Thin ABS covers of a cleaning machine are fixed to steel brackets, or to other threaded mounts, that stand 16 mm behind the covers' outer faces. Each fixing needs an insert that bridges this distance and hides the screw's head.

- Covers: 3 to 3.8 mm thick, slightly curved, with drilled holes of 20 mm.
- Mounts: threaded M6; the smallest is the end of a steel hexagon post, 10 mm across flats.
- Screw: M6 x 12 with a locking patch, a collar of 13.6 mm and a 4 mm hex socket, tightened to 1.5 N m, which pulls with about 1,250 N. It needs at least 8 mm of its length beyond the insert.
- Tightening must not bend the cover inward.
- The insert stays in the cover when the screw is out; a tug on the cover puts 100 N on it.
- It shows from outside.
- 6,000 a year.

6,000 a year of a piece this small pay for a simple mould, so it is injection-moulded ABS, which also glues well to ABS covers.

It is a cup 16 mm long. Its floor stands on the bracket and takes the screw's whole pull, so the cover itself isn't bent. The floor is 3 mm thick and leaves 9 mm of screw for the bracket. Under the collar, 111 mm² carry 1,250 N at 11 MPa. On the hexagon post the foot has only 52 mm², so it bears 24 MPa. ABS yields at about 40, but it creeps under such a load and the pull fades; the locking patch then keeps the screw from turning.

The bore is 15 mm at the floor, enough for the collar, and leaves walls of just over 2 mm. Outside, the cup tapers from 19.9 mm at the rim to 19.5 at the foot. That is its draft, and it lets the cup enter the 20 mm hole. Glue holds it there: round a 3 mm cover there are 188 mm² of joint, so a 100 N tug shears it by 0.5 MPa. A small flat from rim to foot, 0.2 mm deep, keeps the gate's stub below the round.

CAD program (FreeCAD, mm):

```python
"""Screw cup."""

import math

import FreeCAD as App
import Part
from FreeCAD import Vector

BIG = 2000
CLEAR = {3: 3.4, 4: 4.5, 5: 5.5, 6: 6.6, 8: 9}  # ISO 273 medium
CUP_D = 20
CUP_LONG = 16
CUP_FLOOR = 3


def tan(degrees):
    return math.tan(math.radians(degrees))


def beyond(point, normal):
    """All that lies past a plane."""
    box = Part.makeBox(2 * BIG, 2 * BIG, BIG, Vector(-BIG, -BIG, 0))
    box.Placement = App.Placement(point, App.Rotation(Vector(0, 0, 1), normal))
    return box


def cup_lump():
    body = Part.makeCone(CUP_D / 2 - 0.25, CUP_D / 2 - 0.03, CUP_LONG, Vector(0, 0, -CUP_LONG))
    bottom = min(body.Edges, key=lambda e: e.CenterOfMass.z)
    body = body.makeChamfer(0.6, [bottom])
    return body.cut(beyond(Vector(CUP_D / 2 - 0.25, 0, 0), Vector(1, 0, -tan(0.8))))  # a flat takes the gate's stub


cup = cup_lump()
depth = CUP_LONG - CUP_FLOOR
cup = cup.cut(Part.makeCone(CUP_D / 2 - 2.5, CUP_D / 2 - 2.2, depth, Vector(0, 0, -depth)))
cup = cup.cut(Part.makeCylinder(CLEAR[6] / 2, 3 * CUP_LONG, Vector(0, 0, -1.5 * CUP_LONG)))

result = cup
Part.show(result)
```
